Design the box that holds a lithium pouch cell inside a toy. The cell is 42 by 30 by 8 mm, may swell by 1 mm, and sits on a 0.5 mm foam pad. Two bosses in the toy's shell carry the box, at 20.4 mm either side of its centre across the cell's width, each with a hole for a 2.6 mm screw. Measured from the boss faces, a steel leg screw ends at a depth of 10.5 mm. Its 6.6 mm head lies behind the cell, 14.8 mm along from the centre, and must never touch the pouch. A flat lid closes the open side. 20,000 are needed a year.

A pouch cell has no hard case, and a screw head points at its back. The tray therefore needs a closed floor, which a pair of clips or a strap wouldn't give. It is moulded in ABS with 1.4 mm walls.

Inside it measures 43 by 31 mm at the floor, which leaves 0.5 mm round the cell. The depth is the sum of what goes in: 0.5 mm pad, 8 mm cell and 1 mm for swelling, so 9.5 mm above the floor. The tray hangs by its rim on the two bosses. That puts the outside of the floor 9.5 mm beyond the boss faces, and leaves 1 mm to the screw head.

The rim carries two round ears, 6.6 mm across, with 2.8 mm holes. One pair of screws can then clamp lid and tray together. The walls lean by 0.75° to leave the mould.

CAD program (build123d, mm):

```python
"""Cell tray. Its floor walls the cell off from the leg screw.

z = 0 is the outside of the floor, and z rises to the open side. The boss faces lie at z = 9.5; the brief's depths run from there toward -z.
"""

import math
from build123d import *

THIN_WALL = 1.4
RIB_DRAFT = 0.75
PLAY = 0.1
SCREW = (2.6, 4.9, 2.16, 2.15, 5.5, 5.3)
CELL = (42, 30, 8)
TAPE = (30, 20, 0.5)
CELL_ROOM, SWELL = 0.5, 1  # round the cell, and over it
TRAY_H, TRAY_HOLES, TRAY_EAR_D = THIN_WALL + TAPE[2] + CELL[2] + SWELL, ((0, -20.4), (0, 20.4)), 6.6


def lean(height):
    return abs(height) * math.tan(math.radians(RIB_DRAFT))


def rib(x0, x1, y0, y1, z0, z1, grow=1):
    """A block, true to size at z0, that widens toward z1 by its draft; grow=-1 narrows it."""
    more, (root, tip) = (2 * lean(z1 - z0), (z1, z0)) if grow > 0 else (0, (z0, z1))
    with BuildPart() as block:
        with BuildSketch(Plane(((x0 + x1) / 2, (y0 + y1) / 2, root), x_dir=(1, 0, 0), z_dir=(0, 0, tip - root))):
            Rectangle(x1 - x0 + more, y1 - y0 + more)
        extrude(amount=abs(tip - root), taper=RIB_DRAFT)
    return block.part


def tray_rim(level):
    """The outline of the tray's rim and of its cover, with an ear for each screw."""
    with BuildSketch(Plane.XY.offset(level)) as rim:
        Rectangle(*[size + 2 * (CELL_ROOM + THIN_WALL + lean(TRAY_H)) for size in CELL[:2]])
        SlotCenterToCenter(2 * TRAY_HOLES[1][1], TRAY_EAR_D, rotation=90)
        with Locations(*TRAY_HOLES):
            Circle(SCREW[0] / 2 + PLAY, mode=Mode.SUBTRACT)
    return rim.sketch


x, y = (size / 2 + CELL_ROOM for size in CELL[:2])
with BuildPart() as tray:
    add(rib(-x - THIN_WALL, x + THIN_WALL, -y - THIN_WALL, y + THIN_WALL, 0, TRAY_H))
    extrude(tray_rim(TRAY_H), amount=-THIN_WALL)
    add(rib(-x, x, -y, y, THIN_WALL, TRAY_H), mode=Mode.SUBTRACT)

result = tray.part
```
